This is the fixed body of a 40 mm server fan. It guides the air and carries the motor. Heights count from the outlet face.

- Pocket 40 x 40 x 28 mm; M3 screws on a 32 mm square.
- Rotor: five blades, 37 mm across, from 8 to 27 mm, 13,000 rpm, anticlockwise seen from the inlet. The 23.6 mm hub starts at 7.4 mm. Recover pressure from the swirl.
- Brass bearing tube from 2.3 mm up: foot 9.4 x 2.5 mm with a mid-height groove 8.8 mm across and 0.8 mm wide, then 8.6 mm. Hold it against 3 N.
- Circuit board, 21 x 0.8 mm, resting at 5.8 mm, with 2 mm free below. Two pin tails project 0.6 mm, at radius 5.6 mm, 90° apart.
- A 4.5 mm clip at 1.8 to 2.3 mm slides 3 mm sideways onto the shaft; a 20 x 0.1 mm label covers it.
- Four 1 mm leads leave at one side, secured against pull.
- Air 0 to 60 °C. Tools move straight. 500,000 a year.

One moulding in PBT-GF30 V0 does the work of duct, vanes and motor base. It is moulded round the tube, so the boss closes 1 mm over the foot and fills its groove.

Round the blades the bore opens from 18.9 to 19.06 mm radius, a draft of 0.6°. That leaves the blades about 0.4 mm at the outlet end. At the inlet it flares into the corners between the screw posts, which join the two flanges.

Seven vanes, 0.95 mm thick, lean against the swirl. Seven shares no factor with five blades, so only one blade lines up with a vane at a time. Straight tools can form them, with four slides for the waist.

The boss top carries the board at 5.8 mm, with two reliefs for the pin tails. Webs stiffen the boss but stop at 3.5 mm, which leaves 2.3 mm under the board. An 11 mm well gives the clip its sideways travel. The leads pass a notch in the base and hook behind two lips at a 1.8 mm mouth. The lips only guide them, since a 1 mm lead can still slide. A dab of epoxy in the channel of the outlet face fixes them to the frame, so that a pull doesn't reach the solder.

The model, in CadQuery:

```python
"""Frame."""

import math
import cadquery as cq

SIDE, DEPTH, CORNER_R, FLANGE, EDGE_R = 40, 28, 3.5, 3.8, 0.25
HOLE_PITCH, HOLE_D, HOLE_MOUTH, POST_R = 32, 3.5, 3.8, 3.2  # 3.5 clear all through, so that draft widens the mouths
BORE_R, DUCT_R, FLARE_R, FLARE_H = 18.8, 20.2, 20.7, 3
FLARE_SIDE = 38.3  # leaves a land wide enough to fill
PAD_W, PAD_SINK, PAD_BEVEL = 10.4, 0.1, 1.5
MARK_D, MARK_DEEP, MARK_AT = 2.4, 0.15, (18.3, -12.8)
DRAFT, STEP, SHUT_OFF = math.tan(math.radians(0.6)), 0.05, 3.5  # STEP: where the two draws of a wall meet; SHUT_OFF: degrees, where steel shuts on steel
SLOT_Y, SLOT_L, SLOT_MOUTH, SLOT_LIP, SLOT_LAND, CHANNEL_W, CHANNEL_H = -11.3, 5, 1.8, 0.8, 0.5, 2.6, 2.4
VANES, VANE_AT, VANE_T, VANE_H, VANE_LEAN, VANE_WAY = 7, 13, 0.95, 6.9, 1.5, 43  # vanes thick enough to fill
VANE_ARC = [(10, 3), (15.5, -8.5), (22, -27)]  # radius and angle along the outlet edge
BASE_R = 11.7
RECESS_D = 20.4
LABEL_T = 0.1
RIM_T, FLOOR_Z, BOSS_R, BOSS_FOOT, WELL_R, NOTCH_AT, NOTCH_W = 0.9, 1.3, 6.2, 1.7, 5.5, 243, 3.2  # inside of the motor base
WEB_T, WEB_Z, RELIEF_W = 0.8, 3.5, 2.2  # webs from the vanes to the boss, and its reliefs for the pins
TUBE_Z = 2.3
TUBE_L = 15.7
TUBE_D = 8.6
FOOT_D = 9.4
FOOT_L = 2.5
TUBE_GRIP = 3.5
KEY_W, KEY_D, BREAK = 0.8, 8.8, 0.15
BOARD_T = 0.8
PIN_R, PIN_AT = 5.6, (315, 45)  # radius and angles of the two pin tails under the board
GATE_D = 1
DIMPLE_DEEP = 0.2
BOARD_Z = TUBE_Z + TUBE_GRIP
MARK_X, MARK_Y = MARK_AT
MARKS = [(MARK_X, MARK_Y), (-MARK_Y, MARK_X), (-MARK_X, -MARK_Y), (MARK_Y, -MARK_X)]


def polar(r, angle):
    return cq.Vector(r * math.cos(math.radians(angle)), r * math.sin(math.radians(angle)), 0)


def turned(*points):
    """A solid of revolution about z, from (radius, height) points."""
    return cq.Workplane("XZ").polyline(points).close().revolve(360, (0, 0, 0), (0, 1, 0))


def vanes(beside=False):
    """The guide vanes, which lean against the swirl; or the wedge of air beside each that is drawn toward the inlet."""
    arc, way, sections = [polar(*p) for p in VANE_ARC], polar(1, VANE_WAY), []
    for s in (-0.05, 0.5, 1.05):
        middle = -VANE_LEAN * s * (0.4 + 0.6 * s)
        sides = (middle, 1.2 + 0.3 * s) if beside else (middle - VANE_T / 2, middle + VANE_T / 2)
        a, b = ([p + way * side + cq.Vector(0, 0, s * VANE_H) for p in arc] for side in sides)
        sections.append(cq.Wire.assembleEdges([
            cq.Edge.makeThreePointArc(*a),
            cq.Edge.makeLine(a[2], b[2]),
            cq.Edge.makeThreePointArc(*b[::-1]),
            cq.Edge.makeLine(b[0], a[0]),
        ]))
    vane = cq.Solid.makeLoft(sections)
    return cq.Workplane().polarArray(0, VANE_AT, 360, VANES).eachpoint(lambda loc: vane.moved(loc))


def mouth(inner, outer):
    """A stretch of the air passage that flares into the corners, clear of the sides and the screw posts."""
    posts = cq.Workplane().rarray(HOLE_PITCH, HOLE_PITCH, 2, 2).circle(POST_R).extrude(1.5 * DEPTH, both=True)
    return (
        turned(*inner, *outer)
        .intersect(cq.Workplane().box(FLARE_SIDE, FLARE_SIDE, 3 * DEPTH))
        .cut(posts)
    )


def lead_notch():
    """The way for the leads through the rim of the motor base."""
    return (
        cq.Workplane(origin=(0, 0, FLOOR_Z))
        .polarArray(BASE_R - RIM_T / 2, NOTCH_AT, 360, 1)
        .rect(2 * RIM_T, NOTCH_W)
        .extrude(VANE_H, taper=-SHUT_OFF)
    )


def base_room():
    """The hollow of the motor base, round the tube's boss and a web from each vane; two reliefs take the pins' tails."""
    taper = VANE_H * DRAFT
    wall = BASE_R - RIM_T - taper
    webs = (
        cq.Workplane(origin=(0, 0, WEB_Z))
        .polarArray(BASE_R - BOSS_R / 2, VANE_AT, 360, VANES)
        .rect(BOSS_R, WEB_T)
        .extrude(-WEB_Z, taper=-1)
    )
    room = turned((0, BOARD_Z), (BOSS_R, BOARD_Z), (BOSS_R + taper, FLOOR_Z + BOSS_FOOT), (BOSS_R + BOSS_FOOT, FLOOR_Z),
                  (wall - taper, FLOOR_Z), (wall, VANE_H), (0, VANE_H)).cut(webs)
    for at in PIN_AT:
        room = room.union(
            cq.Workplane(origin=(0, 0, TUBE_Z + FOOT_L))
            .polarArray(PIN_R, at, 360, 1)
            .rect(2 * RELIEF_W, RELIEF_W)
            .extrude(BOARD_T + TUBE_GRIP - FOOT_L, taper=-2)
        )
    return room


def frame_outside():
    """Two flanges, and between them the duct with its four pads and four screw posts."""
    pad, length = SIDE / 2 - PAD_SINK, DEPTH - FLANGE
    flange = (
        cq.Workplane()
        .rect(SIDE, SIDE)
        .extrude(FLANGE)
        .edges("|Z")
        .fillet(CORNER_R)
        .intersect(turned((0, 0), (SIDE, 0), (SIDE, FLANGE - 0.4), (BORE_R, FLANGE), (0, FLANGE)))
        .faces("<Z")
        .edges()
        .fillet(EDGE_R)
    )
    base = cq.Workplane(origin=(0, 0, FLANGE / 2))
    pads = base.rect(2 * pad, PAD_W + 2 * PAD_BEVEL).extrude(length).edges("|Z").chamfer(PAD_BEVEL)
    body = (
        base.circle(DUCT_R)
        .extrude(length)
        .intersect(base.rect(2 * pad, 2 * pad).extrude(length))
        .union(pads)
        .union(pads.rotate((0, 0, 0), (0, 0, 1), 90))
    )
    for angle in (45, -45):
        body = body.union(base.slot2D(HOLE_PITCH * math.sqrt(2) + 2 * POST_R, 2 * POST_R, angle).extrude(length))
    return body.union(flange).union(flange.rotate((0, 0, 0), (1, 0, 0), 180).translate((0, 0, DEPTH)))


def lead_slot(lip):
    """The slot for the leads, open to the side between two lips."""
    return (
        cq.Workplane()
        .moveTo(lip + SLOT_L / 2, SLOT_Y)
        .rect(SLOT_L, SLOT_L)
        .extrude(DEPTH)
        .edges("|Z and <X and <Y")
        .fillet(0.3)
        .cut(cq.Workplane().transformed(rotate=(0, 0, 45)).rect(2 * SIDE, 2 * POST_R + 0.2).extrude(DEPTH))
        .union(cq.Workplane().moveTo(lip, SLOT_Y).rect(2 * SLOT_LIP + 0.4, SLOT_MOUTH).extrude(DEPTH))
        .cut(cq.Workplane().circle(FLARE_R + SLOT_LAND).extrude(DEPTH))
    )


def make_frame():
    taper, throat, lip = VANE_H * DRAFT, DEPTH - FLARE_H, SLOT_LIP - SIDE / 2
    rim, bore = BASE_R - taper, BORE_R + taper
    air = (
        mouth([(rim - STEP, VANE_H), (rim - STEP - taper, 0)], [(FLARE_R, 0), (bore + 2 * STEP, FLARE_H), (bore + STEP, VANE_H)])
        .cut(vanes(beside=True))
        .union(turned((BASE_R, 0), (BORE_R, 0), (bore, VANE_H), (rim, VANE_H)))
        .cut(vanes())
    )
    hole = turned((0, 0), (HOLE_MOUTH / 2, 0), (HOLE_D / 2, DEPTH / 2), (HOLE_MOUTH / 2, DEPTH), (0, DEPTH)).val()
    holes = cq.Workplane().rarray(HOLE_PITCH, HOLE_PITCH, 2, 2).eachpoint(lambda loc: hole.moved(loc))
    ejectors = MARKS + [(x, -y) for x, y in MARKS if x > -HOLE_PITCH / 2]
    return (
        frame_outside()
        # duct, outlet and vanes
        .cut(mouth([(0, DEPTH), (0, VANE_H)], [(bore, VANE_H), (BORE_R + throat * DRAFT, throat), (FLARE_R, DEPTH)]))
        .cut(air)
        # motor base: room for the board, boss round the tube, well for the clip, recess for the label
        .cut(base_room())
        .cut(turned((0, 0), (WELL_R, 0), (WELL_R - taper, TUBE_Z), (0, TUBE_Z)))
        .cut(cq.Workplane().circle(RECESS_D / 2).extrude(LABEL_T))
        .cut(tube_outside().translate((0, 0, TUBE_Z)))
        .cut(lead_notch())
        .cut(holes)
        # lead slot with two lips in each flange, and the channel to it in the outlet face
        .cut(lead_slot(lip))
        .cut(cq.Workplane().box(6, CHANNEL_W, CHANNEL_H, centered=(False, True, False)).translate((lip + 0.4, SLOT_Y, 0)))
        # seven ejector marks in the inlet face, four gate dimples in the outlet face
        .cut(cq.Workplane(origin=(0, 0, DEPTH)).pushPoints(ejectors).circle(MARK_D / 2).extrude(-MARK_DEEP))
        .cut(cq.Workplane().pushPoints(MARKS).circle(MARK_D / 2).circle(GATE_D / 2).extrude(DIMPLE_DEEP))
    )


def tube_outside():
    """A knurled foot with a groove that keys it into the base, and the stator's seat."""
    foot, key, seat, low = FOOT_D / 2, KEY_D / 2, TUBE_D / 2, (FOOT_L - KEY_W) / 2
    return turned((0, 0), (foot, 0), (foot, low), (key, low), (key, low + KEY_W), (foot, low + KEY_W), (foot, FOOT_L),
                  (seat, FOOT_L), (seat, TUBE_L - BREAK), (seat - BREAK, TUBE_L), (0, TUBE_L))


result = make_frame()
```
